- Holds the guides, belt drive and cable shelf of a sliding carriage inside an instrument's tower. Datum: x = 0 at the tower's middle, y = 0 at its front face, z = 0 at the bench; mm.
- Two 10 mm guide shafts along x at y = 22, z = 196 and 150. The carriage needs 294 clear between their supports.
- Housing: seats at y = 6; 4 mm pilots at x = -85 and 100, z = 205. M4 screws from the front at x = -45 and 115, z = 205, and at x = -126.5 and 136, z = 127.5, 169 and 205.
- Rear panel: inner face at y = 76, M3 screws at x = ±136, z = 84 and 172.
- Motor bracket: M3 screws along x at the right end, y = 20.5, z = 120.5 and 137.5.
- Belt tensioner at x = -137: M3 screws at z = 110 and 97; spring stud at the left end, y = 22, z = 84. The head of the idler's screw, 7 across at z = 129, stands in the front wall and swings 1.1 in and 1.8 out.
- Cable shelf: M3 at x = -90 and 14, z = 96.
- Belt pull 28 N, about 65 N at a stall.
- Room: x ±153, z 72 to 214. 1,000 a year.

The shafts need two parallel supports tied together, and the housing and rear panel lie on opposite sides. One sheet of 2 mm 5052, bent four times, does all this: a front wall on the housing's seats, two cheeks 294 mm apart inside, and 20 mm returns that meet the rear panel. A milled frame would be stiffer, but far dearer.

Bending can't hold the shafts' alignment, so their four holes are reamed to 10 mm afterwards, in one jig.

One pilot hole is round, 4.3 mm, and the other a slot, so the housing's shrinkage doesn't matter. Screws from the front and rear meet pressed-in nuts, since nobody can reach behind them.

The belt pulls on the right cheek 13.5 mm from the front wall's middle. At 65 N, with only 50 mm of the height carrying it, that gives 65 × 13.5 / 33 = 27 MPa. A slot in the left return lets a driver reach the tensioner. The front wall has two windows of 85 × 70 mm.

The part in build123d (millimetres):

```python
"""Drive chassis."""

from functools import cache
from build123d import *

TOWER_D = 78
SHEET = 2
REAR_Y = TOWER_D - SHEET
ACCESS = (12, 8)
M3_HOLE = 3.4
M3_CLINCH = 4.2
M4_CLINCH = 5.4
RAIL_AXES = (-126.5, 136)
RAIL_SCREW_Z = (127.5, 169)
TROUGH_KNOB_Z = 205
IDLER_MID = 10.5
BRACE_Y, BRACE_HALF, BRACE_Z, BRACE_RETURN, BRACE_CORNER = 6, 149, (76, 212), 20, (34, 62, 180)
BRACE_WINDOWS, BRACE_WINDOW = [(-55, 140), (55, 140)], (85, 70, 8)
REAR_SCREWS = [(i * 136, z) for i in (-1, 1) for z in (84, 172)]
DRIVE_PILOTS, DRIVE_SCREWS = [[(x, TROUGH_KNOB_Z) for x in xs] for xs in ((-85, 100), (-45, 115))]
PILOT_D = 4
PILOT_PLAY = 0.3
SHAFT_Y = 22
SHAFT_Z = (196, 150)
SHAFT_D = 10
X_BELT_Y = BRACE_Y + 2 * SHEET + IDLER_MID
X_BELT_Z = 129
X_IDLER_X = -137
BRACKET_SCREWS = [(X_BELT_Y, X_BELT_Z + i * 8.5) for i in (-1, 1)]  # in the belt's plane, so that its pull doesn't tip the bracket; backed off, they let the motor in by 6.5
TENSION_Z = (110, 97, 84)
IDLER_WAY = (10.1, 9.5)
SPRING_Y = 22
RUNWAY_SCREWS = [(x, 96) for x in (-90, 14)]
BACK = (0, 1, 0)
LEFT = (-1, 0, 0)
RIGHT = (1, 0, 0)


def middle(pair):
    return (pair[0] + pair[1]) / 2


def span(pair):
    return pair[1] - pair[0]


def facing(way, *at):
    """The place at a point whose z points that way."""
    return Plane(at, (0, 1, 0) if way[0] else (1, 0, 0), way).location


def bent(t, *points):
    """The section of a sheet, t thick, along its middle line; inside radius t."""
    with BuildSketch(mode=Mode.PRIVATE) as s:
        with BuildLine():
            FilletPolyline(*points, radius=1.5 * t)
        trace(line_width=t)
    return s.sketch


TOWER_SCREWS = [(x, z) for z in (*RAIL_SCREW_Z, TROUGH_KNOB_Z) for x in RAIL_AXES]
BREAK = 0.3


@cache
def make_drive_chassis():
    x, front, rear = BRACE_HALF - SHEET / 2, BRACE_Y + SHEET / 2, REAR_Y - SHEET / 2
    half = [(BRACE_HALF - BRACE_RETURN, rear), (x, rear), (x, front)]
    with BuildPart() as p:
        with BuildSketch(Plane.XY.offset(BRACE_Z[0])):
            add(bent(SHEET, *half, *[(-x, y) for x, y in reversed(half)]))
        extrude(amount=span(BRACE_Z))
        with BuildSketch(Plane.YZ):  # the cheeks slope down behind the main shaft
            Polygon((BRACE_CORNER[0], BRACE_Z[1]), BRACE_CORNER[1:], (TOWER_D, BRACE_CORNER[2]), (TOWER_D, BRACE_Z[1]), align=None)
        extrude(amount=BRACE_HALF, both=True, mode=Mode.SUBTRACT)
        with BuildSketch(Plane.XZ.offset(-BRACE_Y)):
            with Locations(*BRACE_WINDOWS):
                RectangleRounded(*BRACE_WINDOW)
            with Locations(DRIVE_PILOTS[1]):
                SlotCenterToCenter(2, PILOT_D + PILOT_PLAY)
            with Locations((X_IDLER_X + IDLER_WAY[1] / 2, X_BELT_Z)):
                SlotOverall(*IDLER_WAY, align=(Align.MAX, Align.CENTER))
            for places, d in ((TOWER_SCREWS + DRIVE_SCREWS, M4_CLINCH), ([(X_IDLER_X, z) for z in TENSION_Z[:2]] + RUNWAY_SCREWS, M3_CLINCH), (DRIVE_PILOTS[:1], PILOT_D + PILOT_PLAY)):
                with Locations(*places):
                    Circle(d / 2)
        extrude(amount=-SHEET, mode=Mode.SUBTRACT)
        with Locations(*[facing(BACK, x, REAR_Y, z) for x, z in REAR_SCREWS]):
            Hole(M3_CLINCH / 2, SHEET)
        with BuildSketch(Plane.XZ.offset(-REAR_Y)):  # the driver's way to the tensioner's screws
            with Locations((X_IDLER_X, middle(TENSION_Z))):
                SlotCenterToCenter(-span(TENSION_Z), ACCESS[1], rotation=90)
        extrude(amount=SHEET, mode=Mode.SUBTRACT)
        with Locations(*[facing((i, 0, 0), i * BRACE_HALF, SHAFT_Y, z) for z in SHAFT_Z for i in (-1, 1)]):
            CounterSinkHole(SHAFT_D / 2, SHAFT_D / 2 + BREAK, SHEET, 90)
        with Locations(*[facing(RIGHT, BRACE_HALF, y, z) for y, z in BRACKET_SCREWS]):
            Hole(M3_HOLE / 2, SHEET)
        with Locations(facing(LEFT, -BRACE_HALF, SPRING_Y, TENSION_Z[2])):
            Hole(1.5, SHEET)
    return p.part


result = make_drive_chassis()
```
